- Catches used sensor tips inside a lab analyzer. The user lifts it out, empties it and washes it.
- Datum: the middle of its seat's floor. The seat is a recess of 71 x 85 mm, 3 mm deep, corner radius 8 mm, with a 12 mm hole through its middle.
- Tips come down 16 at a time, in a block of 15 x 69 mm over the middle, the long way along the 85 mm side. Their ends reach down to 104 mm, and an ejector above them comes down to 131 mm.
- A neighbour stands 46 mm in front of the middle, on a long-way end.
- To hold: at least 96 tips, each 6 mm across and 33 mm long.
- Traces of protein and buffer; disinfectant. The stage under it moves at 100 mm/s.
- 150 a year.

Washing and disinfectant call for a seamless bin, so it is moulded in polypropylene. An open tapered box needs only a plain two-part tool, which keeps tooling bearable at 150 a year.

The foot is 70 x 84 mm, 0.5 mm loose all round in its seat, which is enough to hold it as the stage moves. The height of 125 mm leaves 6 mm under the ejector and lets the tips reach about 20 mm inside before they drop.

The walls are 2 mm thick and open upward by 1°, so the bin leaves the tool. The mouth is 70 x 84 mm inside, nearly 8 mm clear of the tips at each long end. The volume is about 0.69 l, six times the 0.11 l that 96 tips fill when laid side by side. The sprue sits in the middle of the floor, where its stub drops into the seat's hole. The upright corners are well rounded inside, but the edge round the floor by only 1 mm. Residue can stay there, so the bin is washed with a brush.

The model, in FreeCAD:

```python
"""Waste bin."""

import math

import FreeCAD as App
import Part
from FreeCAD import Vector

BIN = (70, 84, 125)
BIN_WALL = 2
BIN_DRAFT = 1


def rounded_rectangle(width, depth, radius, z):
    """A wire round the z axis, at height z."""
    x, y = width / 2 - radius, depth / 2 - radius
    arcs = []
    for i, (cx, cy) in enumerate([(x, y), (-x, y), (-x, -y), (x, -y)]):
        circle = Part.Circle(Vector(cx, cy, z), Vector(0, 0, 1), radius)
        arcs.append(Part.ArcOfCircle(circle, i * math.pi / 2, (i + 1) * math.pi / 2))
    edges = []
    for i, arc in enumerate(arcs):
        following = arcs[(i + 1) % 4]
        edges.append(arc.toShape())
        edges.append(Part.LineSegment(arc.EndPoint, following.StartPoint).toShape())
    return Part.Wire(edges)


def bin_body(inset=0):
    """The bin as a solid, `inset` under its skin."""
    width, depth, radius = BIN[0] - 2 * inset, BIN[1] - 2 * inset, 8 - inset
    flare = (BIN[2] - inset) * math.tan(math.radians(BIN_DRAFT))
    bottom = rounded_rectangle(width, depth, radius, inset)
    top = rounded_rectangle(width + 2 * flare, depth + 2 * flare, radius + flare, BIN[2])
    body = Part.makeLoft([bottom, top], True, True)
    bottom_edges = [e for e in body.Edges if e.CenterOfMass.z < inset + 0.01]
    return body.makeFillet(1.25 * BIN_WALL - 0.75 * inset, bottom_edges)


def make_waste_bin():  # polypropylene, so that it can be washed and disinfected
    return bin_body().cut(bin_body(BIN_WALL))


result = make_waste_bin()
Part.show(result)
```
